Each glove port of a glovebox passes through a 231 mm hole in a 10 mm polycarbonate pane, and this part clamps it from the chamber side. The port ends in an M230 x 3 male thread that stands 20 mm out of the pane's inner face, and its flange outside, 268 mm across, must be drawn down evenly on an O-ring. The part lives in nitrogen or argon with under 1 ppm of water, arms in thin butyl gloves rub past it, gas at 20 mbar pulls the glove on the port outward with 76 N, and the nearest edge of the window opening is 178 mm from the port's axis; 600 are needed a year.

The 76 N pull is small, so the work of this nut is to press evenly on a plastic pane. It is a plain ring of acetal, turned, threaded and parted off from tube. Acetal holds little water to give off into the gas, and it does not scratch polycarbonate.

Its outside is 268 mm, the same as the flange, so the pane is gripped between two equal rings and is not bent. From the 231 mm hole outward that gives a bearing face 18.5 mm wide.

It is 18 mm high, which makes six turns of thread and leaves it 2 mm below the port's end. The outer edge is rounded to 4 mm, because gloves rub there.

A round ring has no flats, so two blind holes, 6.5 mm across and 8 mm deep on a 248 mm circle, take a pin spanner. They lie near the middle of the ring's width, with more than 5 mm of material to the thread.

The part in OpenSCAD (millimetres):

```openscad
// Port nut.

$fn = 360;

PORT_RING_D = 268;
PORT_THREAD = 230;
PORT_NUT_H = 18;
PORT_NUT_PCD = 248;
PORT_NUT_FILLET = 4;
SPANNER_HOLE = 6.5;
SPANNER_HOLE_DEPTH = 8;
CUTTING_EDGE = 59;
eps = 0.01;


// A blind hole with its point, down z from the origin.
module drilled(d, depth) {
    rotate_extrude()
        polygon([
            [0, eps],
            [0, -depth - d / 2 / tan(CUTTING_EDGE)],
            [d / 2, -depth],
            [d / 2, eps]
        ]);
}

// The ring, with its outer top edge rounded.
module ring() {
    r = PORT_NUT_FILLET;
    rotate_extrude()
        polygon(concat(
            [[PORT_THREAD / 2, 0], [PORT_RING_D / 2, 0]],
            [for (a = [0 : 5 : 90])
                [PORT_RING_D / 2 - r + r * cos(a), PORT_NUT_H - r + r * sin(a)]],
            [[PORT_THREAD / 2, PORT_NUT_H]]
        ));
}

difference() {
    ring();
    for (angle = [0, 180])
        rotate([0, 0, angle])
            translate([PORT_NUT_PCD / 2, 0, PORT_NUT_H])
                drilled(SPANNER_HOLE, SPANNER_HOLE_DEPTH);
}
```
